The hollow shaft of this stepper turns a ball nut while the screw slides through it. Datum: the face against the nut's flange; distances run backward along the axis.

- Ball nut: body 9.98 × 9 mm, flange 20 mm, with 2.9 mm holes at 7.5 mm radius and 30, 150, 210 and 330 degrees.
- Screw: 4 mm, with a 5.5 mm washer on its tail, which travels to the shaft's rear end.
- Thrust bearings: two, bore 15, each 5 wide, from 6.5 to 16.5 mm, clamped by an M14 × 0.5 lock nut 3 mm long.
- Rotor stacks with an axially magnetised ring between them: 22.45 to 38.45 mm, bore 9.02 with a flat 4.11 from the axis.
- Rear bearing: bore 8, from 41.6 to 45.1 mm.
- The housing round the head is bored 21.5 mm.

Thrust reaches 160 N at stall, and holding torque 35 mN m. The air gap is 0.06 mm. 1,000 a year.

The magnet's flux must go out through the stacks and not back through the shaft, which rules out plain steel. 303 stainless is practically non-magnetic and turns well.

All outside seats are turned in one holding against a centre, and the journals and the core's seat are ground last, because run-out comes straight off the 0.06 mm gap. Journals are 0.005 mm over their bearings' bores for a light press.

The head is 20 mm across and 5.5 long, with four M2.5 threads 3.7 deep. Between the nut's 10 mm seat and the rim each thread keeps 1.25 mm of wall. A 17.5 mm shoulder and the lock nut clamp the inner rings; a relief groove ends the thread.

Behind the nut's seat the bore is 6.4 mm, so the 5.5 mm washer passes. That leaves 1.3 mm of wall under the stacks and 0.9 at the flat, which drives them and sets their angle roughly.

CAD program (build123d, mm):

```python
"""Rotor shaft. z = 0 is the face that takes the ball nut's flange. The whole piece is below it: backward is -z."""

from math import cos, radians, sin
from build123d import *

EDGE = 0.3  # broken edges and lead-ins
PITCH = {1.6: 0.35, 2: 0.4, 2.5: 0.45, 3: 0.5}
POINT = 0.3  # a drill's point over its diameter
FLANGE_T = 2.2
NUT_HOUSING_L = 12.6
BEARING_HOUSING_L = 17.7
BEARING_SPIGOT = 1.8  # centres the nut housing, and is the shoulder of the outer rings
REAR_COIL_ROOM = 6.4
HUB_H = 3.6
MAIN_BORE = 15
MAIN_W = 5
TAIL_BORE = 8
TAIL_W = 3.5
JOURNAL_PRESS = 0.005  # ground to k5
SHEET, STATOR_SHEETS, ROTOR_SHEETS = 0.35, 46, 20
MAGNET_T = 2
STACK_L = STATOR_SHEETS * SHEET
CORE_L = 2 * ROTOR_SHEETS * SHEET + MAGNET_T
NUT_D = 10
NUT_FLANGE_D = 20
NUT_HOLES = [(7.5 * cos(radians(a)), 7.5 * sin(radians(a))) for a in (30, 150, 210, 330)]
HEAD_L, SHOULDER_D, SHOULDER_L = 5.5, 17.5, 1
HEAD_TAP = 3.7
LOCK_THREAD = 14
LOCK_L = 3
RELIEF_D, RELIEF_L = 13.2, 1.3
NECK_D, CORE_D, CORE_FLAT = 11, 9, 4.1
NUT_SEAT_L, SHAFT_BORE = 16, 6.4
S_NUT_HOUSING = -FLANGE_T - NUT_HOUSING_L
S_BEARING_HOUSING = S_NUT_HOUSING - BEARING_HOUSING_L
S_STATOR = S_BEARING_HOUSING - STACK_L
S_BEARINGS = S_NUT_HOUSING - BEARING_SPIGOT
S_SHAFT = S_BEARINGS + SHOULDER_L + HEAD_L
S_LOCK = S_BEARINGS - 2 * MAIN_W
S_CORE = S_BEARING_HOUSING - (STACK_L - CORE_L) / 2
S_TAIL = S_STATOR - REAR_COIL_ROOM + HUB_H - EDGE
DOWN = (Align.CENTER, Align.CENTER, Align.MAX)
CUT = Mode.SUBTRACT


def top(z):
    return Plane.XY.offset(z)


def hole(d, depth, lead=0.0):
    """A flat-bottomed hole with a chamfered mouth."""
    Cylinder(d / 2, depth, align=DOWN, mode=CUT)
    if lead:
        Cone(d / 2, d / 2 + lead, lead, align=DOWN, mode=CUT)


def drilled(d, depth):
    """A blind hole that ends in the drill's point."""
    with BuildPart() as drill:
        Cylinder(d / 2, depth, align=DOWN)
        with BuildSketch(Plane.XZ):
            Polygon((0, -depth - POINT * d), (d / 2, -depth), (0, -depth), align=None)
        revolve(axis=Axis.Z)
    return drill.part


def tapped(d, depth):
    """A blind metric thread, drilled one and a half pitches deeper."""
    return drilled(d - PITCH[d], depth + 1.5 * PITCH[d]) + Solid.make_cylinder(d / 2, depth, Plane((0, 0, -depth)))


MAIN_JOURNAL, TAIL_JOURNAL = MAIN_BORE + JOURNAL_PRESS, TAIL_BORE + JOURNAL_PRESS
SHAFT_STEPS = [
    (NUT_FLANGE_D, -HEAD_L),
    (SHOULDER_D, S_BEARINGS - S_SHAFT),
    (MAIN_JOURNAL, S_LOCK - S_SHAFT + RELIEF_L / 2),
    (RELIEF_D, S_LOCK - S_SHAFT - RELIEF_L / 2),
    (LOCK_THREAD, S_LOCK - S_SHAFT - LOCK_L),
    (NECK_D, S_CORE - S_SHAFT),
    (CORE_D, S_TAIL - S_SHAFT),
    (TAIL_JOURNAL, S_TAIL - S_SHAFT - TAIL_W),
]
SHAFT_LEAD_INS = {NUT_FLANGE_D: EDGE, MAIN_JOURNAL: EDGE, LOCK_THREAD: EDGE, CORE_D: EDGE / 2, TAIL_JOURNAL: EDGE}
SHAFT_L = -SHAFT_STEPS[-1][1]

with BuildPart() as shaft:
    start = 0
    for d, end in SHAFT_STEPS:
        with Locations(top(start)):
            Cylinder(d / 2, start - end, align=DOWN)
        if d in SHAFT_LEAD_INS:
            chamfer(shaft.faces().sort_by(Axis.Z)[0].edges(), SHAFT_LEAD_INS[d])
        start = end
    chamfer(shaft.faces().sort_by(Axis.Z)[-1].edges(), EDGE)
    hole(SHAFT_BORE, SHAFT_L)
    hole(NUT_D, NUT_SEAT_L, EDGE)
    # The flat drives the two rotor stacks, and clocks them roughly for the bonding jig.
    with Locations((0, CORE_FLAT, S_CORE - S_SHAFT)):
        Box(CORE_D, CORE_D, SHAFT_L, align=(Align.CENTER, Align.MIN, Align.MAX), mode=CUT)
    with Locations(*NUT_HOLES):
        add(tapped(2.5, HEAD_TAP), mode=CUT)

result = shaft.part
```
